- Drops through a 9.5 mm square hole in a rack post and holds a loaded arm there.
- Datum: z along the pin, toward the knob. The barrel's mouth is at z = -3.
- Barrel: 6.5 mm bore up to z = 10.5, then a 4.5 mm hole through to z = 11.5.
- The post lies in a gap of up to 5.4 mm beyond the mouth. Pin in: its full diameter crosses the gap. Pin pulled: the gap is clear.
- Spring around the pin: 6.3 mm outside, 5.4 mm inside, 9.7 mm long when fitted, ending at z = 10.5. It may be pressed to 3.5 mm and no further.
- Knob: 3.5 mm hole, 2.8 mm deep, starting at z = 11.5.
- Load: 1.55 kN sideways, up to 2.7 mm from the mouth.
- Slides thousands of times; damp vans.
- 4,000 a year.

A 5.4 mm gap and a chamfer for finding the hole set the reach. The tip stands 6 mm out of the barrel with a 0.5 mm chamfer, so 5.5 mm is at full diameter.

The body is 6.45 mm and stays guided over 3.8 mm at the mouth. Behind it a 4.45 mm stem runs in the barrel's end hole, which stops the pin tilting. Between them is a step, 5.2 mm across and 3.5 mm long, that fits inside the spring. After 6.2 mm of pull it meets the barrel's floor, with the spring at its 3.5 mm limit and the tip 0.2 mm clear of the gap. A 3.525 mm peg takes the knob as a press fit, up to the stem's shoulder.

I estimate 370 MPa in the stem under the side load, still to be tested. Stainless 420 at 48 HRC yields at about 1,350 MPa and wears well. The pin is turned in one chucking, hardened, then ground on body, stem and peg.

The part in FreeCAD (millimetres):

```python
"""Locking pin."""

import FreeCAD as App
import Part
from FreeCAD import Vector

JAW_T = 3
BARREL_L = 10
SPIGOT_L = 1.5
BORE_D, FLOOR_T, FLOOR_HOLE, PIN_PLAY = 6.5, 1, 4.5, 0.05  # the pin runs in the bore and in the floor
EDGE = 0.3
KNOB_HOLE = 3.5
PIN_D, PIN_OUT, PIN_CHAMFER = BORE_D - PIN_PLAY, 6, 0.5  # for the 9.5 square holes of EIA-310 posts
STROKE, STEP_D, STEP_L = PIN_OUT + 0.2, 5.2, 3.5  # the step stops the pull before the spring is solid
STEM_D, PEG_D, PEG_L = FLOOR_HOLE - PIN_PLAY, KNOB_HOLE + 0.025, 2.5  # the knob is pressed on the peg, up to the stem
SPRING_L = STROKE + STEP_L
TIP_Z, TOP_Z = -JAW_T - PIN_OUT, BARREL_L + SPIGOT_L
FLOOR_Z = TOP_Z - FLOOR_T
SPRING_Z = FLOOR_Z - SPRING_L


def turned(*profile):
    """A round piece from its half section, as (diameter, z)."""
    points = [Vector(d / 2, 0, z) for d, z in profile]
    face = Part.Face(Part.makePolygon(points + points[:1]))
    return face.revolve(Vector(0, 0, 0), Vector(0, 0, 1), 360)


step, end = SPRING_Z + STEP_L, TOP_Z + PEG_L

result = turned(
    (0, TIP_Z), (PIN_D - 2 * PIN_CHAMFER, TIP_Z), (PIN_D, TIP_Z + PIN_CHAMFER), (PIN_D, SPRING_Z),
    (STEP_D, SPRING_Z), (STEP_D, step), (STEM_D, step), (STEM_D, TOP_Z),
    (PEG_D, TOP_Z), (PEG_D, end - EDGE), (PEG_D - EDGE, end), (0, end),
)
Part.show(result)
```
